On a crawler chassis the first crossbeam's leg ends on the thin wall of the side frame, and this part spreads its load there: 66 kN upright and about 10 kN m. With the leg's centre line and the floor as datums, the foot is a welded box 140 mm square from 238 to 378 high, open inside over 115 × 121, with a 12 mm fillet planned all round it; the wall is 7.9 thick and runs from 186 to 400, its top corner rounded to 26, two plates back it from inside at 64 mm to either side, and a strip stands 3 mm proud of it below 186. Four hydraulic hoses leave the frame beside the foot, through a wall opening 38 wide and 108 high with 12 mm corners, centred 100 mm toward the idler at 280 high. Yearly need: 80.

Welded straight to a 7.9 mm wall, the foot would load it along a narrow line. I put a 12.7 mm S355 plate between them, 360 × 196, reaching well past both backing plates. Its outer weld takes the moment as 10 / 0.196 = 51 kN along the upper and lower edges. Corners of 15 mm let that weld run round without a stop, and the lower edge lies 6 mm above the proud strip. The upper edge overhangs the wall's rounded corner, so its weld has a 4 mm gap to fill.

A window, 90 × 96 with 20 mm corners, sits in the middle of the foot. It is welded to the wall round its edge before the foot closes over it, so the plate is also held where the leg pulls. About 12 mm of plate remains between the window and the foot's inner faces.

The hose opening repeats the one in the wall and leaves 11 mm to the foot's side, and the plate rises only 10 mm above the foot, so the foot's 12 mm fillet does not fit on those two sides. I keep 12 mm on the other two sides and make that weld 9 mm on these. With its throat of 6.3 mm, the upper side bears 10 / 0.14 = 71 kN over 140 mm, or 81 N/mm², and an upright side 66 / 2 = 33 kN, or 37 N/mm²; a fillet on S355 may carry about 240. Laser cutting makes outline, window and opening at once.

CAD program (build123d, mm):

```python
"""Hose doubler.

x runs toward the idler from the leg's centre line, y up from a line 290 above the floor, z through the plate.
The foot is welded on with a 12 mm fillet, but 9 mm along its top and beside the hose opening, where the plate has no room for more.
"""

from build123d import *

IDLER_Y = 5090
T13 = 12.7
BLOCK_FRONT = 55
TAKE_UP = 80
FRAME_YS = (300, 1730, 3480, IDLER_Y + BLOCK_FRONT + TAKE_UP)  # butt welded from three lengths that the brake can bend
SLOT_W = 38
SLOT_H = 108
SLOT_R = 12
SLOT_Z = 280
SLOT_Y = (FRAME_YS[0] + FRAME_YS[1]) / 2
BEAM_YS = [915 + 1830 * k for k in range(3)]
BEAM = 140
FOOT_TOP = 378
DOUBLER_L, DOUBLER_H, DOUBLER_Z = 360, 196, 290
PLUG_WELD_W, PLUG_WELD_H = 90, 96  # window in a doubler, inside the foot


def hose_slot(width=SLOT_W, radius=SLOT_R, inset=0):
    with BuildSketch() as slot:
        RectangleRounded(width - 2 * inset, SLOT_H - 2 * inset, radius - inset)
    return slot.sketch


def doubler():
    """Welded round its edge and round its window, so that the foot pulls straight on the frame's wall and diaphragms."""
    with BuildPart() as plate:
        with BuildSketch():
            RectangleRounded(DOUBLER_L, DOUBLER_H, 15)
            with Locations((0, FOOT_TOP - BEAM / 2 - DOUBLER_Z)):
                RectangleRounded(PLUG_WELD_W, PLUG_WELD_H, 20, mode=Mode.SUBTRACT)
        extrude(amount=T13)
    return plate.part


with BuildPart() as plate:
    add(doubler())
    extrude(Pos(SLOT_Y - BEAM_YS[0], SLOT_Z - DOUBLER_Z) * hose_slot(), T13, mode=Mode.SUBTRACT)

result = plate.part
```
